- Two upright lift beams raise a robot's platform. Until the platform is fitted, nothing holds their front ends at the right distance; this part does.
- Datum: midway between the beams, on the lower of two screw axes.
- The beams' inner faces are 200 mm apart. Each has two 6.6 mm holes, one 20 mm above the other, for M6 screws that enter from the inside and thread into a guide post beyond the beam.
- The lifting load goes through beams and posts, not through this part.
- It rises 50 mm with them. When lowered, it has the floor plate 13 mm below the datum; when raised, it has room up to 33 mm above the datum, which rises with it.
- Electrical units begin 21 mm ahead of the screws, and a gearbox ends 22 mm behind them.
- 300 a year, dry indoor use.

The tie sets a distance and carries no lifting load, so thin sheet will do: DC01, 2 mm, laser-cut, bent twice and zinced.

It is a shallow U, seen from above. A straight web joins two tabs whose outer faces are 200 mm apart and lie on the beams. The M6 screws that already hold the posts pass through the tabs, so the tie needs no fasteners of its own. Two holes on each side also keep the beams from tilting.

The web's front face is 14 mm ahead of the screws, which leaves 7 mm to the electrical units. The tabs end 12 mm behind the screws, 10 mm short of the gearbox.

It is 38 mm high, from 9 mm below the lower screws to 29 mm above them. That leaves 4 mm over the floor plate when lowered and 4 mm under the parts above when raised.

CAD program (CadQuery, mm):

```python
"""Front tie. The origin lies 117 mm below the brief's datum; y points ahead and z up."""

import cadquery as cq

CLEAR = {3: 3.4, 4: 4.5, 5: 5.5, 6: 6.6, 8: 9}
BEAM_X = 104
BEAM_T = 8
BEAM_Z = (106, 146)
BEAM_OVER = 12
TIE_T, TIE_REACH = 2, (18, 13)  # thickness; of the two reaches only the second is used here, from the screws to the middle of the web
POST_FOOT = 108
LAP_SCREW_Z = (117, 137)


def block(width, front, r):
    """Upright block from the tips of the legs to front, with its two front corners rounded to r."""
    return (
        cq.Workplane("XY", origin=(0, tip, POST_FOOT))
        .box(width, front - tip, BEAM_Z[1] - POST_FOOT, centered=(True, False, False))
        .edges("|Z and >Y")
        .fillet(r)
    )


x = BEAM_X - (BEAM_T + TIE_T) / 2
y = TIE_REACH[1]

tip = -BEAM_OVER
holes = (
    cq.Workplane("YZ")
    .pushPoints([(0, z) for z in LAP_SCREW_Z])
    .circle(CLEAR[6] / 2)
    .extrude(BEAM_X, both=True)
)
tie = (
    block(2 * x + TIE_T, y + TIE_T / 2, 2 * TIE_T)
    .cut(block(2 * x - TIE_T, y - TIE_T / 2, TIE_T))
    .cut(holes)
)

result = tie
```
